Design the housing that guides four 2.5-inch drives in carriers at a rack server's left front.

Datum: x from the inside of the left wall, y rearward from the rack posts, z from the underside.

- Bay middles: x = 9, 27, 45, 63; clear height z = 6 to 80. Carrier rails, top and bottom, lie 0.7 to 8.7 mm left of each middle.
- Above: a sheet with its front edge at y = 0 and top at z = 86. Its M3 screw seats reach down to z = 81 at x = 12.5 and 65.5, y = 18 and 90.
- Below: ribs up to z = 5 at x = 10 and 65.
- Right: a fan divider's face at x = 78.75.
- Backplane: front face y = 118; M3 at x = 9.5 and 62.5, z = 12.5 and 73.5.
- Carrier levers, 6 mm wide at heel and toe, pull with 276 N on an edge at y = -3.3 in the roof, and push with 204 N at y = -8, z = 83.
- A 36 mm wide label tag, its top at z = 2.5, slides out below, at x = 37.5.
- 3,000 a year.

Three sides are enough, as the server's wall closes the fourth. The cage is a C of 1 mm galvanised steel, punched on a turret and bent on a brake.

Low bridges, 1.2 mm high and 56 mm long, are pressed into roof and floor. They leave 8.5 mm channels for the 8 mm rails. Four 8 mm wide slots in the roof take the levers' heels. On a 6 mm heel and 1 mm sheet, 276 N is 46 MPa of bearing.

At the front, roof and right wall curl round in open hems. These close the gaps to the top sheet and the divider along their length, turn the raw edges away from fingers, and give the levers a rounded nose to push on at z = 83. The two right-hand corners, notched for the brake, stay open, 8.75 mm wide and about 8 mm high. The hems' cut ends are bare there and must be deburred.

The floor's lip is turned down, with a 36.6 mm gap for the tag, and a pressed bridge holds the tag down. Lips at the rear carry tapped collars for the backplane, and four more collars in the roof take the screws from above.

The model, in FreeCAD:

```python
"""Drive cage. Here x runs from the server's middle: add 217.5 for the brief's x. y and z are the brief's."""

import FreeCAD as App
import Part
from FreeCAD import Vector

HALF = 218.5
T, R = 1, 1  # chassis sheet and its inside bend radius
WALL = HALF - T  # inside of the side walls
COLLAR_H = 1.1
TOP_Z = 86
FAN_PITCH = 86
FAN_X = [-95 + FAN_PITCH * i for i in range(4)]
DIVIDER_X = [FAN_X[0] + FAN_PITCH * (i - 0.5) for i in range(5)]
DIVIDER_T = 1.5
DIMPLE_X, DIMPLE_Y, DIMPLE_H = (-205, -152), (18, 90), 4
BAY_PITCH, BAY_Z, BAY_H = 18, 43, 74
BAY_X = [-208.5 + BAY_PITCH * i for i in range(4)]
CAGE_X, CAGE_FRONT, CAGE_REAR, RIM = -145, -8, 118, 5.3
HEEL_W = 6
HEEL_SLOT = (-3.3, 4.5)
TAG_X = -180
TAG_NECK = 36
BACKPLANE_HOLES = [(x, BAY_Z + s * 30.5) for x in (-208, -155) for s in (-1, 1)]
SIDES = (-1, 1)

X, Y, Z = Vector(1, 0, 0), Vector(0, 1, 0), Vector(0, 0, 1)


def block(x, y, z):
    """A box between the limits x, y and z."""
    low = Vector(*[min(span) for span in (x, y, z)])
    size = [abs(b - a) for a, b in (x, y, z)]
    return Part.makeBox(*size, low)


def bent(axis, middle, span, r=R):
    """A bent strip: its middle line, seen along the axis, runs over the span."""
    low, high = sorted(span)
    u, v, along = {"x": (Y, Z, X), "y": (X, Z, Y), "z": (X, Y, Z)}[axis]
    up = u.cross(v)

    # the left side of the middle line, there and back; all bends are square
    outline = []
    for path in (middle, middle[::-1]):
        points = [u * p + v * q + along * low for p, q in path]
        ways = [(b - a).normalize() for a, b in zip(points, points[1:])]
        outline.append([points[0] + up.cross(ways[0]) * (T / 2)])
        for corner, a, b in zip(points[1:], ways, ways[1:]):
            centre = corner + (b - a) * (r + T / 2)
            radius = r + T / 2 - a.cross(b).dot(up) * T / 2
            outline.append([
                centre - b * radius,
                centre + (a - b).normalize() * radius,
                centre + a * radius,
            ])
        outline.append([points[-1] + up.cross(ways[-1]) * (T / 2)])

    here = outline[0][0]
    edges = []
    for stops in outline[1:] + outline[:1]:
        if (stops[0] - here).Length > 1e-6:  # a full hem has no flat between its bends
            edges.append(Part.LineSegment(here, stops[0]).toShape())
            here = stops[0]
        if len(stops) == 3:
            _, mid, tip = stops
            edges.append(Part.Arc(here, mid, tip).toShape())
            here = tip
    return Part.Face(Part.Wire(edges)).extrude(along * (high - low))


def bridge(x, y, z, way, l, w, h):
    """The hump of a bridge along y that rises up (1) or down (-1) from z."""
    profile = [(-l / 2, 0), (l / 2, 0), (l / 2 - h, way * h), (-l / 2 + h, way * h), (-l / 2, 0)]
    outline = Part.makePolygon([Vector(x - w / 2, y + p, z + q) for p, q in profile])
    return Part.Face(outline).extrude(Vector(w, 0, 0))


GUIDE_X = [x + 1.3 for x in BAY_X] + [x + 7.3 for x in BAY_X[:-1]]  # each side of the carriers' rails

left, start, end = -WALL + 0.2, CAGE_FRONT + 3.5, CAGE_REAR - 3.5
floor, roof = (BAY_Z + s * (BAY_H + T) / 2 for s in SIDES)
face, top, side = CAGE_FRONT + T / 2, TOP_Z - T / 2, DIVIDER_X[0] - (DIVIDER_T + T) / 2

cage = bent("y", [(left, roof), (CAGE_X, roof), (CAGE_X, floor), (left, floor)], (start, end))
# open hems, back to the front top and the divider
cage = cage.fuse(bent(
    "x", [(start, roof), (face, roof), (face, top), (0, top)],
    (left, CAGE_X - 2.5), r=(top - roof - T) / 2,
))
cage = cage.fuse(bent(
    "z", [(CAGE_X, start), (CAGE_X, face), (side, face), (side, 0)],
    (floor + 2.5, roof - 2.5), r=(side - CAGE_X - T) / 2,
))
for span in ((left, TAG_X - TAG_NECK / 2 - 0.3), (TAG_X + TAG_NECK / 2 + 0.3, CAGE_X - 2.5)):
    cage = cage.fuse(bent("x", [(start, floor), (face, floor), (face, floor - RIM)], span))
for z, way in ((roof, -1), (floor, 1)):  # seats of the backplane
    cage = cage.fuse(bent(
        "x", [(end, z), (CAGE_REAR - T / 2, z), (CAGE_REAR - T / 2, z + way * 10.8)],
        (left, CAGE_X - 4),
    ))
for z, s in ((roof, -1), (floor, 1)):  # the corners begin behind the rim, which then clears the brake's die
    cage = cage.cut(block((CAGE_X - 2.5, CAGE_X + T), (start, 0.5), (z - s * T, z + s * 2.5)))
for x in BAY_X:  # the levers' heels catch here
    cage = cage.cut(block((x - HEEL_W / 2 - 1, x + HEEL_W / 2 + 1), HEEL_SLOT, (roof - T, roof + T)))

# Tapped collars on the far side of the sheet
dimple_seats = [Vector(x, y, TOP_Z - DIMPLE_H - T) for x in DIMPLE_X for y in DIMPLE_Y]
backplane_seats = [Vector(x, CAGE_REAR, z) for x, z in BACKPLANE_HOLES]
for seats, way in ((dimple_seats, Vector(0, 0, -1)), (backplane_seats, Vector(0, -1, 0))):
    for seat in seats:
        cage = cage.fuse(Part.makeCylinder((3 + T) / 2, T + COLLAR_H, seat, way))
        cage = cage.cut(Part.makeCylinder(3 / 2, T + COLLAR_H, seat, way))

# Bridges: the underside is the same shape, one thickness lower
bridges = [(-1, bridge(TAG_X, 12, BAY_Z - BAY_H / 2 - T, -1, l=20, w=4, h=2.3))]  # holds the tag down
bridges += [
    (-s, bridge(x, 54, BAY_Z + s * BAY_H / 2, -s, l=56, w=3.5, h=1.2))
    for x in GUIDE_X for s in SIDES
]
for way, hump in bridges:
    cage = cage.fuse(hump).cut(hump.translated(Vector(0, 0, -way * T)))

result = cage.removeSplitter()
Part.show(result)
```
